We need the cover of a racing quadcopter; it also holds the camera and takes nose-first crashes. The datum is midway between its two front seats, y toward the tail, z up.

- Front: two metal threaded inserts, 6 mm across and high with a 4.6 mm waist, stand at (±15, 0, 0). M3 bolts enter from below.
- Rear: two 5 mm posts, tapped M3, have their tops at (±15, 69.5, 20). The screw heads are 5.7 mm across.
- Camera: 19 mm wide, M2 screw in each side, 14 mm lens head. Its case swings within 11 mm of the pivot. Tilt is 25 to 60 degrees up.
- Boards: 36 mm square, centred at y = 44.6, up to z = 11. Wires enter from both sides.
- Propellers: 63.5 mm radius, centred at (±68.3, -46.3) and (±68.3, 115.8).
- A 5 mm antenna lead leaves at the tail and is tied there.

3,000 a year.

The cover has to yield in a crash, so it is TPU, and at this volume I mould it. The walls are 2 mm, and the nose thickens to about 4 mm at mid-height. Above each front foot a scallop cuts in beside the camera and leaves only about 1 mm of wall. The inside opens downward with 1 degree of draft. Slides form the tucked-under chin and the camera screw recesses.

Cheek pads 19.6 mm apart let the side screws pull the soft wall onto the camera, and friction holds the tilt. The window's throat is 14.6 mm wide and opens into a funnel.

Each front foot, 9.2 mm across, is moulded round its insert, whose waist keys it in. Each rear ear has a 2.5 mm floor under the screw head and a 2 mm deep collar that fits over the post with 0.1 mm play, so side loads bypass the screw.

The lower edge rises behind the cheeks to let wires in. A 6 mm notch and two slots at the tail hold the antenna.

CAD program (CadQuery, mm):

```python
"""Canopy. Its origin lies midway between the two front standoffs, toward which the moulding shrinks.

The y values below are measured from a point 34.8 nearer the tail, midway between the front and rear standoffs; the last step shifts the part to its origin.
"""

import math
import cadquery as cq

DIAGONAL = 212
DIAGONAL_ANGLE = 40.1  # of a motor's diagonal from the long axis
ARM_ANGLE = 49  # of an arm from the long axis
OVERHANG = 61.3  # motor axis to outer bolt
BOLT_PITCH = 9.3
M3_CLEAR = 3.2
SIDES = (1, -1)


def on_arm(inward, across=0.0):
    """A point of the rear left arm, so far inward from its motor axis and so far toward the tail side."""
    d, a = math.radians(DIAGONAL_ANGLE), math.radians(ARM_ANGLE)
    return (DIAGONAL / 2 * math.sin(d) - inward * math.sin(a) - across * math.cos(a),
            DIAGONAL / 2 * math.cos(d) - inward * math.cos(a) + across * math.sin(a))


INNER_X, INNER_Y = on_arm(OVERHANG + BOLT_PITCH)
FEET = [(side * INNER_X, -INNER_Y) for side in SIDES]
EARS = [(side * INNER_X, INNER_Y) for side in SIDES]
M2_CLEAR = 2.2
STANDOFF_D = 5
REAR_STANDOFF_L = 20
FRONT_STANDOFF_D, FRONT_STANDOFF_L = 6, 6  # moulded into the canopy's foot
FRONT_WAIST_D = 4.6  # the TPU that fills the waist keys it against pulling out
FRONT_WAIST_Z = (1, 4)
WALL = 2
DRAFT = 1
CROWN_R = 25  # across the nose and the facet above the window
CANOPY_ROWS = [
    # ridge y, z;  base y, z;  half width at base, at crease;  crease angle;  shoulder x, drop;  lean of the side;  roof thickness
    (-40.5, -2.5, -20, -2.5, 19.5, 4.5, 0, 15, 3, 8, 2),
    (-43.5, 9.5, -19.5, -1, 19.5, 4, 0, 12, 6, 8, 4.5),
    (-43, 23.5, -19, 0.5, 20.5, 4.5, 0, 10.5, 7.5, 9, 5),
    (-37, 29, -18, 2.5, 21, 5.5, 0, 10.5, 7.5, 9, 4.5),
    (-30.5, 34, -16.5, 4.5, 21.5, 5.5, 0, 10, 8, 9, 4.5),
    (-24, 39.5, -14, 6.5, 21, 4, 0, 10, 7.5, 10, 4.5),
    (-17, 42, -10, 9.5, 19.5, 2, 32, 11.5, 8, 14, 4.5),
    (-8.5, 43.5, -4, 12.5, 16.5, 0.3, 58, 11.5, 8.5, 12, 5),
    (2.5, 40, 5, 15.5, 13.5, 0.3, 60, 11, 6.5, 12, 5),
    (13.5, 35.5, 15, 16.5, 13.5, 0.3, 48, 12, 3.5, 12, 4),
    (24.5, 31, 26, 16.5, 15, 0.3, 30, 15, 2, 9, 3),
    (36, 27.2, 37, 16.5, 17, 0.3, 9, 17, 1, 6, 2),
    (50, 24.5, 50, 16.5, 19.5, 0.3, 3, 18.5, 0, 6, 2),
]
SKIRT = [(-21, 10), (-12, 18), (-2, 24), (8, 26), (19, 24.5)]  # y, z of the lower edge, from the cheek's corner back
SKIRT_BEVEL = [(18.6, -30.5, -0.5), (18.5, -28.5, 6), (20, -24, 11), (20.5, -21, 14), (20.5, -15, 15)]  # crest of a ridge in the parting, which bevels the cheek's edge
SKIRT_RIDGE = (8.5, 8)  # its width and height
FOOT_D, FOOT_H = 9.2, 7.8
CHIN_Y = -39.2  # inside of the nose at its lower edge; it rises from there with draft
SCALLOP_D = 7.8
SCALLOP_EDGE_R = 0.8
EAR_D, EAR_H = 8.4, 6
EAR_WEB = [(12.5, 21), (17, 33)]  # x, y: the shoulder runs out of the flank into the ear
EAR_BLEND_R = 3
EAR_FLOOR = 2.5
EAR_BORE_D = 6
COLLAR_D, COLLAR_H = 7.7, 2  # under each ear; it sits over the standoff's end and takes the side loads off the screw
COLLAR_PLAY = 0.1
BOSS_EDGE_R = 0.5
WINDOW_AT = (-29.4, 28.7)  # y, z of the middle of the funnel's foot
WINDOW_TILT = 40
WINDOW_L, WINDOW_W = 25, 12.3  # foot of the funnel, which the throat cuts wider
THROAT_W = 14.6  # passes the 14 mm head of an M12 lens
THROAT_RISE = 1.8  # above the funnel's foot, so that it opens into the funnel all round
FUNNEL_ANGLE = 50  # from the window's axis
RIM_R = 1.2
CAMERA_AT = (-23.8, 22.3)  # y, z of the tilt axis
CAMERA_SEAT = 19.6  # the two M2 side screws draw the soft pads onto a 19 mm micro camera, which tilts from 25 to 60 degrees
CAMERA_SWING_R = 11  # the case's front corners, up to 4.5 ahead of the axis, swing within this
CAMERA_CEILING = 8.3  # and stay within this of the axis toward the window
CAMERA_PAD_EDGE = 2  # below the axis
CAMERA_PAD_RUN = (-7.5, 14.5)  # along the window, from the axis
CAMERA_PAD_HEEL = -31.5  # y at which the pad runs down to the foot
CAMERA_PAD_T = 1.5  # under the screw's head
CAMERA_BORE_D = 4.6
TAIL_TIP = (4, 47.4)
TAIL_EDGE = [(7.4, 44), (9.6, 40), (12, 38.6)]
NOTCH_W, NOTCH_Y = 6, 36.6
TIE_SLOT_AT, TIE_SLOT_L, TIE_SLOT_W = (5.9, 39.8), 4, 1.3
REACH = 70  # cutters and mould faces run out this far


def polar(radius, degrees):
    return radius * math.cos(math.radians(degrees)), radius * math.sin(math.radians(degrees))


def placed(shape, points):
    """A copy of the shape at each of these points."""
    return cq.Workplane("XY").pushPoints(points).eachpoint(lambda at: shape.moved(at))


def spool():
    """Outside of the front standoff: a waist between two knurled lands."""
    low, high = FRONT_WAIST_Z
    land, waist = FRONT_STANDOFF_D / 2, FRONT_WAIST_D / 2
    return (
        cq.Workplane("XZ")
        .polyline([(0, 0), (land, 0), (land, low), (waist, low), (waist, high), (land, high),
                   (land, FRONT_STANDOFF_L), (0, FRONT_STANDOFF_L)])
        .close()
        .revolve(360, (0, 0, 0), (0, 1, 0))
    )


def faired(rows):
    """Twice as many sections, on a smooth run between the guide sections."""
    out = [rows[0]]
    for k in range(len(rows) - 1):
        if k:
            out.append([(a + 6 * b + c) / 8 for a, b, c in zip(*rows[k - 1:k + 2])])
        out.append([(a + b) / 2 for a, b in zip(*rows[k:k + 2])])
    return out + [rows[-1]]


def canopy_section(row, inside):
    """A crown between two creases, and a flank from each crease down to the base; inside, one smooth arch a wall further in."""
    ridge_y, ridge_z, base_y, base_z, half, crease, angle, shoulder, drop, lean, roof = row
    rise = cq.Vector(0, ridge_y - base_y, ridge_z - base_z)
    plane = cq.Plane((0, base_y, base_z), (1, 0, 0), cq.Vector(1, 0, 0).cross(rise))
    top = cq.Vector(0, rise.Length)
    start, end = cq.Vector(crease, rise.Length - crease ** 2 / (2 * CROWN_R)), cq.Vector(half, 0)
    chord = (end - start).Length
    fall = math.degrees(math.atan(crease / CROWN_R)) + angle
    valley, corner = start + cq.Vector(polar(0.22 * chord, -fall)), cq.Vector(shoulder, top.y - drop)
    poles = [start, valley, valley, corner, corner, end + cq.Vector(polar(0.3 * chord, 90 + lean)), end]
    flank = cq.Edge.makeBezier(poles)

    def across(points):
        return [cq.Vector(-p.x, p.y) for p in reversed(points)]

    if inside:
        brow = (roof - WALL) * min(crease / 4, 1)  # the nose and the window's rim are thicker
        arch = [flank.positionAt(t) + flank.tangentAt(t).cross(cq.Vector(0, 0, 1)) * (WALL + brow * share)
                for t, share in ((0.2, 0.75), (0.36, 0), (0.53, 0), (0.7, 0), (0.85, 0), (1, 0))]
        points = across(arch) + [top - cq.Vector(0, roof)] + arch
        edges = [cq.Edge.makeSpline(points, parameters=[float(k) for k in range(len(points))]),
                 cq.Edge.makeLine(points[-1], points[0])]
    else:
        crown = cq.Edge.makeBezier([*across([start]), cq.Vector(0, 2 * top.y - start.y), start])
        edges = [cq.Edge.makeBezier(across(poles)), crown, flank, cq.Edge.makeLine(end, *across([end]))]
    return cq.Wire.assembleEdges(edges).moved(plane.location)


def canopy_loft(inside):
    sections = [canopy_section(row, inside) for row in faired(CANOPY_ROWS)]
    return cq.Workplane(obj=cq.Solid.makeLoft(sections))


def drafted(radius, z0, z1):
    """An upright round of that radius at z0, which narrows toward z1."""
    tip = radius - abs(z1 - z0) * math.tan(math.radians(DRAFT))
    return cq.Solid.makeCone(radius, tip, abs(z1 - z0), cq.Vector(0, 0, z0), cq.Vector(0, 0, z1 - z0))


def flared(radius, z0, z1):
    """An upright round of that radius at z0, which widens toward z1."""
    return drafted(radius + abs(z1 - z0) * math.tan(math.radians(DRAFT)), z1, z0)


def foot_boss():
    """With stock below z = 0 that the skirt cuts off."""
    blank = flared(FOOT_D / 2 - FOOT_H * math.tan(math.radians(DRAFT)) / 2, FOOT_H, -1)
    return cq.Workplane(obj=blank).edges(">Z").fillet(BOSS_EDGE_R).val()


EAR_Z = REAR_STANDOFF_L


def ear_outline(z):
    """The left ear and its web at that height; the draft is measured from EAR_Z."""
    inset = (z - EAR_Z) * math.tan(math.radians(DRAFT))
    radius, blend = EAR_D / 2 - inset, EAR_BLEND_R + inset
    start, end, ear = cq.Vector(EAR_WEB[0]), cq.Vector(EAR_WEB[1]), cq.Vector(EARS[0])
    along = (end - start).normalized()
    outward = along.cross(cq.Vector(0, 0, 1))
    # Middle of the blend, which touches both the web's edge and the ear
    aside = (start - ear).dot(outward) + EAR_BLEND_R
    span = EAR_D / 2 + EAR_BLEND_R
    middle = ear + outward * aside - along * math.sqrt(span ** 2 - aside ** 2)
    on_web = middle - outward * blend
    on_ear = ear + (middle - ear) * (radius / span)
    return (
        cq.Workplane("XY", origin=(0, 0, z))
        .moveTo(start.x - inset / outward.x, start.y)
        .lineTo(on_web.x, on_web.y)
        .tangentArcPoint((on_ear.x, on_ear.y), relative=False)
        .threePointArc((INNER_X, INNER_Y + radius), (INNER_X - radius, INNER_Y))
        .lineTo(INNER_X - radius, start.y)
        .close()
        .val()
    )


def ears():
    """Each is blended into the flank by a web, and has stock below that the skirt cuts off."""
    lug = cq.Solid.makeLoft([ear_outline(EAR_Z - 1), ear_outline(EAR_Z + EAR_H)], True)
    return cq.Workplane(obj=lug).faces(">Z").edges().fillet(BOSS_EDGE_R).mirror("YZ", union=True)


def lies_on(edge, cutter):
    """Whether this cutter has left the edge."""
    return all(cutter.distance(cq.Vertex.makeVertex(*edge.positionAt(t).toTuple())) < 0.01 for t in (0.1, 0.5, 0.9))


WINDOW = cq.Plane((0, *WINDOW_AT), (0, *polar(1, WINDOW_TILT)), (0, *polar(1, WINDOW_TILT + 90)))


def window_slot(shift, length, width):
    """Outline of a slot parallel to the window, shifted from the middle of the funnel's foot."""
    return cq.Workplane(cq.Plane(WINDOW.origin + shift, WINDOW.xDir, WINDOW.zDir)).slot2D(length, width).val()


def window_funnel():
    outlines = []
    for height in (-1, 0.6 * WINDOW_W):
        flare = 2 * height * math.tan(math.radians(FUNNEL_ANGLE))
        outlines.append(window_slot(WINDOW.zDir * height, WINDOW_L + flare, WINDOW_W + flare))
    return cq.Solid.makeLoft(outlines)


def tail_cutter():
    """Split tail: two pointed tabs, the antenna notch and the slots for its tie"""
    notch_r = NOTCH_W / 2
    x, y = polar(notch_r, -45)
    edge_end = (INNER_X, TAIL_EDGE[-1][1] - 0.2)
    return (
        cq.Workplane("XY")
        .moveTo(0, NOTCH_Y)
        .threePointArc((x, NOTCH_Y + notch_r + y), (notch_r, NOTCH_Y + notch_r))
        .lineTo(*TAIL_TIP)
        .spline([*TAIL_EDGE, edge_end], includeCurrent=True)
        .lineTo(*EARS[0])
        .lineTo(REACH, INNER_Y)
        .lineTo(REACH, REACH)
        .lineTo(0, REACH)
        .close()
        .moveTo(*TIE_SLOT_AT)
        .slot2D(TIE_SLOT_L, TIE_SLOT_W, 90)
        .extrude(REACH)
        .mirror("YZ", union=True)
    )


def canopy_outside():
    funnel = window_funnel()
    body = canopy_loft(inside=False).cut(funnel)
    body = (
        body.edges()
        .filter(lambda e: WINDOW.toLocalCoords(e.positionAt(0.5)).z > RIM_R and lies_on(e, funnel))
        .fillet(RIM_R)
    )
    for at in FEET:
        scallop = flared(SCALLOP_D / 2, FOOT_H - BOSS_EDGE_R, REACH).translate(cq.Vector(*at))
        body = body.cut(scallop)
        body = (
            body.edges()
            .filter(lambda e: e.geomType() != "LINE" and e.positionAt(0.5).z > FOOT_H and lies_on(e, scallop))
            .fillet(SCALLOP_EDGE_R)
        )
    return (
        body.cut(tail_cutter())
        .union(placed(foot_boss(), FEET))
        .cut(placed(flared(M3_CLEAR / 2, FRONT_STANDOFF_L, FOOT_H + 1), FEET))
        .union(ears())
        .cut(placed(flared(EAR_BORE_D / 2, EAR_Z + EAR_FLOOR, EAR_Z + 2 * EAR_H), EARS))
        .cut(placed(flared(M3_CLEAR / 2, EAR_Z - 2, EAR_Z + EAR_H), EARS))
    )


def canopy_room():
    """Inside of the shell; all of it opens downward, so that the core draws"""
    cos, sin = polar(1, DRAFT)
    axis_y, axis_z = CAMERA_AT
    slope, normal = cq.Vector(polar(1, WINDOW_TILT)), cq.Vector(polar(1, WINDOW_TILT + 90))
    nose, floor = CHIN_Y - WALL, -WALL

    # from the chin up to where the camera's case swings
    ceiling = cq.Plane(cq.Vector(0, axis_y, axis_z) + WINDOW.zDir * CAMERA_CEILING, WINDOW.xDir, WINDOW.zDir)
    bay = (
        cq.Workplane("YZ")
        .moveTo(nose, floor)
        .lineTo(axis_y, floor)
        .lineTo(axis_y, axis_z - CAMERA_SWING_R)
        .threePointArc((axis_y + CAMERA_SWING_R, axis_z), (axis_y, axis_z + CAMERA_SWING_R))
        .lineTo(nose, axis_z + CAMERA_SWING_R)
        .close()
        .extrude(INNER_X - FOOT_D / 2, both=True)
        .cut(cq.Workplane(ceiling).rect(REACH, REACH).extrude(REACH))
    )

    # the bay's two sides
    front, back = (slope * along - normal * CAMERA_PAD_EDGE for along in CAMERA_PAD_RUN)
    low, high = 2 * floor - axis_z, REACH - axis_z
    pad_face = (
        cq.Workplane(cq.Plane((CAMERA_SEAT / 2, *CAMERA_AT), (0, 1, 0), (cos, 0, sin)))
        .polyline([(-REACH, low), (CAMERA_PAD_HEEL - axis_y, low), (front.x, front.y), (back.x, back.y),
                   (back.x, high), (-REACH, high)])
        .close()
        .val()
    )
    pad = cq.Workplane(obj=cq.Solid.extrudeLinear(pad_face, [], cq.Vector(1, 0, -1).normalized() * (CAMERA_SEAT / 2)))

    outlines = []
    for height in (THROAT_RISE, -2 * WINDOW_AT[1]):
        flare = 2 * (THROAT_RISE - height) * math.tan(math.radians(DRAFT))
        outlines.append(window_slot(cq.Vector(0, 0, height), WINDOW_L + flare, THROAT_W + flare))
    throat = cq.Solid.makeLoft(outlines)

    # the nose's wall
    bumper = (
        cq.Workplane("XY", origin=(0, -INNER_Y - REACH / 2, 0))
        .box(REACH, REACH, 2 * REACH)
        .cut(drafted(CROWN_R + REACH * sin / cos, -REACH, REACH).translate(cq.Vector(0, CHIN_Y + CROWN_R, 0)))
    )

    return (
        canopy_loft(inside=True)
        .union(bay)
        .union(throat)
        .cut(bumper)
        .cut(pad)
        .cut(pad.mirror("YZ"))
        .cut(placed(flared(EAR_D / 2 - 0.3, EAR_Z - 2, EAR_Z + 2 * EAR_H), EARS))
    )


def collar():
    """The ring under an ear, whose top is z = 0."""
    return (
        cq.Workplane(obj=drafted(COLLAR_D / 2, 0, -COLLAR_H))
        .cut(flared((STANDOFF_D + COLLAR_PLAY) / 2, 0, -COLLAR_H))
        .faces("<Z")
        .edges()
        .fillet(BOSS_EDGE_R)
    )


def above_skirt():
    """All that lies above the canopy's lower edge, which is the mould's parting."""
    foot, ear = FOOT_D / 2 + 0.3, EAR_D / 2 + 0.3
    width, height = SKIRT_RIDGE
    sections = [
        cq.Workplane("XZ", origin=crest).polyline([(0, 0), (-width / 2, -height), (width / 2, -height)]).close().val()
        for crest in SKIRT_BEVEL
    ]
    ridge = cq.Workplane(obj=cq.Solid.makeLoft(sections, True))
    return (
        cq.Workplane("YZ")
        .moveTo(-INNER_Y + foot, 0)
        .spline([*SKIRT, (INNER_Y - ear, EAR_Z)], includeCurrent=True)
        .lineTo(REACH, EAR_Z)
        .lineTo(REACH, REACH)
        .lineTo(-REACH, REACH)
        .lineTo(-REACH, 0)
        .close()
        .extrude(REACH, both=True)
        .cut(ridge)
        .cut(ridge.mirror("YZ"))
    )


def camera_screw_way():
    """The recess and the M2 hole in the left cheek."""
    seat = cq.Plane((CAMERA_SEAT / 2, *CAMERA_AT), (0, 1, 0), (1, 0, 0)).location
    return (
        cq.Workplane(obj=flared(M2_CLEAR / 2, -1, CAMERA_PAD_T).moved(seat))
        .union(flared(CAMERA_BORE_D / 2, CAMERA_PAD_T, REACH).moved(seat))
    )


screw_way = camera_screw_way()
shell = (
    canopy_outside()
    .intersect(above_skirt())
    .cut(canopy_room())
    .cut(screw_way)
    .cut(screw_way.mirror("YZ"))
    .cut(placed(spool().val(), FEET))
    .union(placed(collar().val(), [(*at, EAR_Z) for at in EARS]))
)

result = shell.translate((0, INNER_Y, 0))
```
